A spring toggle swings 30° between two frame plates, on a short pivot in each. The pivot must stay fast in its plate for 20 years of occasional switching.

- Frame plate: 2 mm thick, with a 5 mm hole.
- Toggle lever: 2 mm thick, with an 8 mm hole, running beside the plate's inner face.
- Next link: it sweeps past 2.4 mm from that inner face, and always lies over at least part of the pivot's end.
- Case: a moulded edge stands 1.0 mm from the plate's outer face.
- Load: about 720 N across each pivot, when 200 N on the handle's end meets welded contacts.
- Quantity: six per product, 3,000 a year.

There is only 1.0 mm outside the plate, too little for a nut or a screw head. So the pivot is riveted, with a head 7.5 mm across and 0.8 mm high.

Inside, the journal is 7.9 mm across and 2.2 mm long. It needs no collar or clip: the next link always lies over at least part of its end and keeps the lever on, and 0.2 mm of clearance remains to that link.

The neck in the plate is 4.9 mm. With the lever pushed as far out along the journal as it can go, bending there is 720 × 1.3 / (π × 4.9³ / 32) = 81 MPa, which mild steel bears.

It is turned and parted off in one chucking, so neck and journal are concentric. Only the journal is case hardened, then ground. The other end stays soft enough to rivet. Phosphate protects it and holds grease.

CAD program (build123d, mm):

```python
"""Toggle pivot."""

import math
from functools import cache
from build123d import *

CHAMFER = 0.5
PLAY, SLIP = 0.2, 0.1  # clearances in moulded or cut holes, and in reamed, broached or keyed ones
LINK_T = 2
TOGGLE_PIVOT_D = 8
DRIVE_SPRING_D = 22.5
UPPER_LINK_LAYER = DRIVE_SPRING_D / 2 + 0.3
TOGGLE_LAYER = UPPER_LINK_LAYER + LINK_T + PLAY
FRAME_LAYER = TOGGLE_LAYER + LINK_T + PLAY
FRAME_T = 2
RIVET_D, RIVET_HEAD, RIVET_HEAD_H = 5, 7.5, 0.8


def outline(corners, z=0):
    """A face through corners (x, y) or (x, y, radius), at level z."""
    points = [c[:2] for c in corners]
    if sum(a[0] * b[1] - b[0] * a[1] for a, b in zip(points, points[1:] + points[:1])) < 0:
        points.reverse()
    with BuildSketch(Plane.XY.offset(z)) as sketch:
        Polygon(*points, align=None)
        for x, y, radius in (c for c in corners if len(c) > 2 and c[2]):
            fillet(sketch.vertices().sort_by_distance((x, y, 0))[0], radius)
    return sketch.sketch


def revolved(profile):
    """A turned body about z through (diameter, z)."""
    revolve(Plane.XZ * outline([(0, profile[0][1]), *[(d / 2, z) for d, z in profile], (0, profile[-1][1])]), Axis.Z)


def land(d, z0, z1):
    """A length of a turned profile, with a lead-in at z0."""
    return [(d - 2 * CHAMFER, z0), (d, z0 + math.copysign(CHAMFER, z1 - z0)), (d, z1)]


def rivet_end(headed):
    """The profile of an end that is riveted into a frame plate, whose inner face lies at z = 0."""
    d, head = RIVET_D - SLIP, -FRAME_T - RIVET_HEAD_H
    if headed:
        return [*land(RIVET_HEAD, head, -FRAME_T), (d, -FRAME_T), (d, 0)]
    return land(d, round(-FRAME_T - RIVET_HEAD_H * (RIVET_HEAD / RIVET_D) ** 2, 1), 0)


def toggle_pivot_profile(headed):
    return [*rivet_end(headed), (TOGGLE_PIVOT_D - SLIP, 0), (TOGGLE_PIVOT_D - SLIP, FRAME_LAYER - TOGGLE_LAYER)]


@cache
def make_toggle_pivot(headed=True):
    with BuildPart() as part:
        revolved(toggle_pivot_profile(headed))
    return part.part


result = make_toggle_pivot()
```
